Three servo joints of a robot each end in a magnetic encoder, which needs a guard that also carries the joint's cable sockets. One part should serve all three. Datum: joint axis on the encoder's rear face, z to the rear, mm.

- Encoder: 56 across, 9 thick. Three M3 × 20 screws on a 48 circle at 60°, 180° and 300° pass guard and encoder into threads 8 deep.
- Two joints have a 20 mm bush pressed in on the axis, entering from the encoder's side.
- Their socket holder seats on a flat at x = -30, facing -x: M2 × 6 screws at y = ±17.5, z = 2.5, clamping 2.
- The third joint's holder sits on the rear face: M2 screws at (3.5, ±23.5).
- The finished joint slides through an 82 mm bore.
- 300 a year.

A steel guard would disturb the encoder's magnetic field, so the plate is aluminium 6061. The outline is flat, and laser cutting gives it at once; the bush's seat is then bored, and the screw holes are drilled and tapped.

Thickness follows from the screws. At 5 mm, an M3 × 20 passes 14 mm of plate and encoder and enters 6 of the 8 mm of thread. It also puts the edge screws at z = 2.5 in mid-thickness, with 1.5 mm of metal on either side of the M2 thread.

A 58 mm disc covers the encoder. A 42 mm wide block grows out of it to the flat at x = -30. Its corners lie 37 mm from the axis, inside the 41 mm that the bore allows.

Both sets of socket threads are in every plate, so one drawing and one stock bin serve all three joints. The 20 mm seat has a 0.5 mm lead-in on the encoder's side, where the bush is pressed in.

The part in CadQuery (millimetres):

```python
"""Tail plate. It shields the encoder's reader and carries the sockets: on its edge at two joints, and on its rear face at the third, the elbow.
The encoder's rear face, the brief's datum, lies at z = -102 here, and the rear is toward -z."""

import math
import cadquery as cq

CAP_END = -75
TAIL_PLATE_EDGE, TAIL_PLATE_W, TAIL_PLATE_T, ELBOW_HOLDER_X = 30, 42, 5, 6
BRAKE_D = 56
BRAKE_L = 18
BRAKE_PCD = 48
READER_L = 9
GUIDE_SEAT = 20
LEAD_IN = 0.5
BRAKE_END = CAP_END - BRAKE_L
READER_END = BRAKE_END - READER_L
MODULE_END = READER_END - TAIL_PLATE_T
PITCH = {2: 0.4}
CLEARANCE = {3: 3.4}

SIDES = (-1, 1)
READER_SCREW_D = 3  # through the tail plate and the reader's brass sleeves
HOLDER_SCREW_D, HOLDER_SCREW_LENGTH, HOLDER_SCREW_GRIP = 2, 6, 2
HOLDER_SCREW_Y, ELBOW_HOLDER_SCREW_Y = 17.5, 23.5


def thread_depth(d, length, grip):
    return math.ceil(length - grip + 1.5 * PITCH[d])


def tapped_hole(at, d, depth):
    """A blind tapped hole along +x from at, with its drill point."""
    pitch = PITCH[d]
    drill, drill_depth = d - pitch, depth + 3 * pitch
    return (
        cq.Workplane("XY", origin=at)
        .polyline([
            (0, 0),
            (0, d / 2),
            (depth, d / 2),
            (depth, drill / 2),
            (drill_depth, drill / 2),
            (drill_depth + 0.3 * drill, 0),
        ])
        .close()
        .revolve(360, (0, 0), (1, 0))
    )


edge = (
    cq.Workplane("XY", origin=(-TAIL_PLATE_EDGE, 0, MODULE_END))
    .box(TAIL_PLATE_EDGE, TAIL_PLATE_W, TAIL_PLATE_T, centered=(False, True, False))
    .edges("|Z and <X")
    .fillet(1)
)

plate = (
    cq.Workplane("XY", origin=(0, 0, MODULE_END))
    .circle(BRAKE_D / 2 + 1)
    .extrude(TAIL_PLATE_T)
    .union(edge)
)

# the guide's seat with its lead-in, and the reader's screws
plate = (
    plate.faces(">Z")
    .workplane(origin=(0, 0, READER_END))
    .cskHole(GUIDE_SEAT, GUIDE_SEAT + 2 * LEAD_IN, 90)
    .polarArray(BRAKE_PCD / 2, 60, 360, 3)
    .hole(CLEARANCE[READER_SCREW_D])
)

# the holder's screws, in the edge
holder_depth = thread_depth(HOLDER_SCREW_D, HOLDER_SCREW_LENGTH, HOLDER_SCREW_GRIP)
for side in SIDES:
    at = (-TAIL_PLATE_EDGE, side * HOLDER_SCREW_Y, READER_END - TAIL_PLATE_T / 2)
    plate = plate.cut(tapped_hole(at, HOLDER_SCREW_D, holder_depth))

# the elbow holder's screws, tapped through from the rear face
elbow_holes = (
    cq.Workplane("XY", origin=(0, 0, MODULE_END))
    .pushPoints([(ELBOW_HOLDER_X - TAIL_PLATE_T / 2, side * ELBOW_HOLDER_SCREW_Y) for side in SIDES])
    .circle(HOLDER_SCREW_D / 2)
    .extrude(TAIL_PLATE_T)
)

result = plate.cut(elbow_holes)
```
